The barrel is the air chamber round a pump's bellows, and it also passes the tie-rod load from the drive housing to the bellows' clamping ring.

Datum: the head's flat face, + rearward.
- Head: face 144 mm in diameter. You must not touch it, because the load belongs on the ring. As the PTFE settles you move up to 0.46 mm toward it, yet the joint must stay airtight throughout. The face is plain, so the seal is yours to place.
- Clamping ring: 130.6 mm in diameter, its back at +2.35.
- Bellows: 124 mm, moving.
- Drive housing: recess of 138.2 mm bore with its floor at +97. An O-ring in that floor lies between 128.2 and 135 mm diameter.
- Tie rods: they leave you 160 mm in diameter.

Clamp load is 11 kN, air 0 to 0.4 MPa, pulsing. Acid fumes outside. 300 a year.

A round chamber with two accurate ends is turning work, from 6061-T6 tube, then coated.

The bore is 127 mm, 1.5 mm clear of the bellows. The outside is 138 mm to enter the housing's recess. The 5.5 mm wall has little to do: hoop stress is 0.4 x 127 / 11 = 4.6 MPa. Its width is needed at the rear end, which must cover the O-ring there.

At the front a 131 mm recess takes the clamping ring and pushes on it at +2.35. The end face starts at +0.5, so it has 0.5 mm to settle and does not reach the head.

A 144 mm band, 8.5 mm long, makes room for the front seal. Its groove is 140 mm across the outer wall, which backs the ring against air. From the head to its floor are 2.2 mm. A 2.5 mm cord is thus squeezed 12% at first and 30% after 0.46 mm of settling.

CAD program (build123d, mm):

```python
"""Barrel."""

from build123d import *

END_T = 16
HEAD_D, HEAD_L = 144, 56
JOINT_X = END_T + HEAD_L
FLANGE_X = 167
RING_D = 131
RING_T = 6.35
RING_SINK = 4
SETTLE = 0.5  # barrel and ring stand off the head, so that the rods press on the bellows' lip
BARREL_D, BAND_L = 138, 9
BARREL_BORE = 127
BARREL_SINK = 2
GLAND_W = 3.4
FRONT_GLAND_D = 140
FRONT_GLAND_L = 2.2  # from the head's face, before the rods close the joint by 0.25 and more
BARREL_L = FLANGE_X + BARREL_SINK - JOINT_X
BARREL_OUTSIDE = [(HEAD_D - 1, SETTLE), (HEAD_D, SETTLE + 0.5), (HEAD_D, BAND_L - 1), (HEAD_D - 2, BAND_L),
                  (BARREL_D + 2, BAND_L), (BARREL_D, BAND_L + 2), (BARREL_D, BARREL_L - 0.5), (BARREL_D - 1, BARREL_L)]
BARREL_INSIDE = [(RING_D + 0.6, SETTLE), (RING_D, SETTLE + 0.5), (RING_D, RING_T - RING_SINK),
                 (BARREL_BORE, RING_T - RING_SINK), (BARREL_BORE, BARREL_L)]
CUT = Mode.SUBTRACT


def turned(outside, inside=None):
    """Revolves what lies between two outlines."""
    inside = inside or [(0, outside[0][1]), (0, outside[-1][1])]
    with BuildSketch(Plane.XZ) as half:
        Polygon(*[(d / 2, z) for d, z in outside + inside[::-1]], align=None)
    revolve(half.sketch, Axis.Z)


def gland(d, z0, z1):
    """A groove for an O-ring in a face, d across its outer wall."""
    with BuildSketch(Plane.XY.offset(z0)) as ring:
        Circle(d / 2)
        Circle(d / 2 - GLAND_W, mode=CUT)
    extrude(ring.sketch, z1 - z0, mode=CUT)


with BuildPart() as barrel:
    turned(BARREL_OUTSIDE, BARREL_INSIDE)
    gland(FRONT_GLAND_D, 0, FRONT_GLAND_L)

result = barrel.part
```
